One bracket a year carries a small satellite's three reaction wheels and a board stack (510 N at launch) between two side frames. From the section's centre on the wheels' mounting plane, in mm, the frames' inner faces lie at x = ±46, with M2.5 clearance holes at y = ±22 and, for 2 mm dowels, a hole and a slot at y = ±36.5, all 3 forward of that plane on posts 7 wide; rails fill the corners beyond x 41.5 and y 48.5. The wheels have M2.5 threads at x and y of -41.5 and 0.5, at x 17.5 and 31.5 with those same y, and the reverse. Forward, the stack's M3 screws arrive at (±40, 42.9), (-36.2, -42.9) and (37.5, -42.9), its first board 9 from the plane. Solar panels lie on y = ±50, screwed at x = ±31, and cables pass at x = 42.7, y 5 to 16.

Everything meets its two faces or its edges, so this is a flat plate, milled from 6061-T6. It is 6 mm thick: an M2.5 thread in the middle of an edge keeps 1.75 mm on each side.

Four 28 mm square windows save about 49 g and leave a cross and a rim, where all the wheel screws fall. Taken as an evenly loaded beam, the plate sees 510 × 92 / 8 = 5.9 N m. Across two windows 44 mm of width remains, which gives 22 MPa, or about 25 with the screw holes taken out. 6061-T6 yields near 270.

The twelve wheel screws are countersunk from the front, because the first board is only 3 mm away. Stepped corners clear the rails, while the edges between them reach y = ±50 to seat the panels. Dowels pressed into the side edges fix its place; the edge screws only clamp. A notch 12 mm wide and 6.5 deep passes the cables.

CAD program (build123d, mm):

```python
"""Wheel bracket."""

import math
from build123d import *

WIDTH = 100
RAIL = 8.5
HALF = WIDTH / 2
RAIL_IN = WIDTH / 2 - RAIL
FLANGE = 1.5
POST_T = 4
CAMERA_POST = -96
WHEEL_POST = -52
BRACKET_Y = 22
DOWEL_Y = {CAMERA_POST: 29, WHEEL_POST: 36.5}
PANEL_Y = 31
RODS = [(-40.005, 42.865), (40.005, 42.865), (-36.195, -42.865), (37.465, -42.865)]
BRACKET_T = 6
WHEEL_W = 50
WHEEL_H = 40
WHEEL_SCREW = 21
WHEEL_SIDE_HOLES = (12, 26)
WHEEL_OFFSET = 20.5
PITCH = {1.6: 0.35, 2: 0.4, 2.5: 0.45, 3: 0.5, 4: 0.7}  # ISO metric coarse
CLEAR = {2: 2.2, 2.5: 2.7, 3: 3.2, 4: 4.5}
DOWEL_D = 2
SUNK_HEAD = 2.24  # ISO 10642: the head's diameter over the thread's


def corners(x, y=None):
    return [(a * x, b * (x if y is None else y)) for a in (-1, 1) for b in (-1, 1)]


def shifted(points, by):
    return [(x + by[0], y + by[1]) for x, y in points]


WHEEL_IN = WHEEL_OFFSET + WHEEL_W / 2 - WHEEL_H
WHEEL_MOUNTS = (shifted(corners(WHEEL_SCREW), (-WHEEL_OFFSET, -WHEEL_OFFSET))
                + [(WHEEL_IN + z, s * WHEEL_SCREW - WHEEL_OFFSET) for z in WHEEL_SIDE_HOLES for s in (-1, 1)]
                + [(s * WHEEL_SCREW - WHEEL_OFFSET, WHEEL_IN + z) for z in WHEEL_SIDE_HOLES for s in (-1, 1)])


def spots(points, z=0, plane=Plane.XY):
    return [plane.location * Pos(x, y, z) for x, y in points]


def hole(places, d, depth):
    """The cutter for plain holes that go in along -z of each place."""
    return [p * Solid.make_cylinder(d / 2, depth, Plane.XY.offset(-depth)) for p in places]


def tapped(places, d, depth):
    """The cutter for blind threads, with the core hole three pitches deeper."""
    return hole(places, d, depth) + hole(places, d - PITCH[d], depth + 3 * PITCH[d])


def chamfered(places, d, depth, lead_in=0.3):
    """The cutter for holes with a chamfer at the mouth."""
    return hole(places, d, depth) + [p * Solid.make_cone(d / 2, d / 2 + lead_in, lead_in, Plane.XY.offset(-lead_in)) for p in places]


def sunk(places, d, depth, recess=0):
    """The cutter for countersunk clearance holes."""
    return chamfered(places, CLEAR[d], depth, (SUNK_HEAD * d - CLEAR[d]) / 2 + recess)


def edge_holes(post):
    """The threads and dowel holes by which a bracket is fixed between the side frames."""
    edge = lambda y: [Pos(a, b, BRACKET_T / 2) * Rot(0, math.copysign(90, a), 0) for a, b in corners(HALF - POST_T, y)]
    return tapped(edge(BRACKET_Y), 2.5, 5) + hole(edge(DOWEL_Y[post]), DOWEL_D, 6)


reach, shoulder = HALF - POST_T, HALF - FLANGE - 0.3
quarter = [(reach, shoulder - 2), (reach - 2, shoulder), (RAIL_IN - 0.3, shoulder), (RAIL_IN - 2.1, HALF)]
half = [(x, -y) for x, y in quarter[::-1]] + quarter
with BuildPart() as bracket:
    with BuildSketch():
        Polygon(*half, *[(-x, -y) for x, y in half], align=None)
        fillet([v for v in vertices() if abs(abs(v.X) - quarter[2][0]) < 1e-6], 3)
        with Locations(*corners(WHEEL_OFFSET + 1)):
            RectangleRounded(28, 28, 5, mode=Mode.SUBTRACT)
        with Locations((reach, 10.8)):  # the harness passes here
            RectangleRounded(13, 12, 3.5, mode=Mode.SUBTRACT)
    extrude(amount=BRACKET_T)
    add(sunk(spots(WHEEL_MOUNTS, BRACKET_T), 2.5, BRACKET_T), mode=Mode.SUBTRACT)
    add(hole(spots(RODS, BRACKET_T), 3, BRACKET_T), mode=Mode.SUBTRACT)
    add(edge_holes(WHEEL_POST), mode=Mode.SUBTRACT)
    add(tapped([Pos(a, b, BRACKET_T / 2) * Rot(math.copysign(90, -b), 0, 0) for a, b in corners(PANEL_Y, HALF)], 2.5, 4.2), mode=Mode.SUBTRACT)

result = bracket.part
```
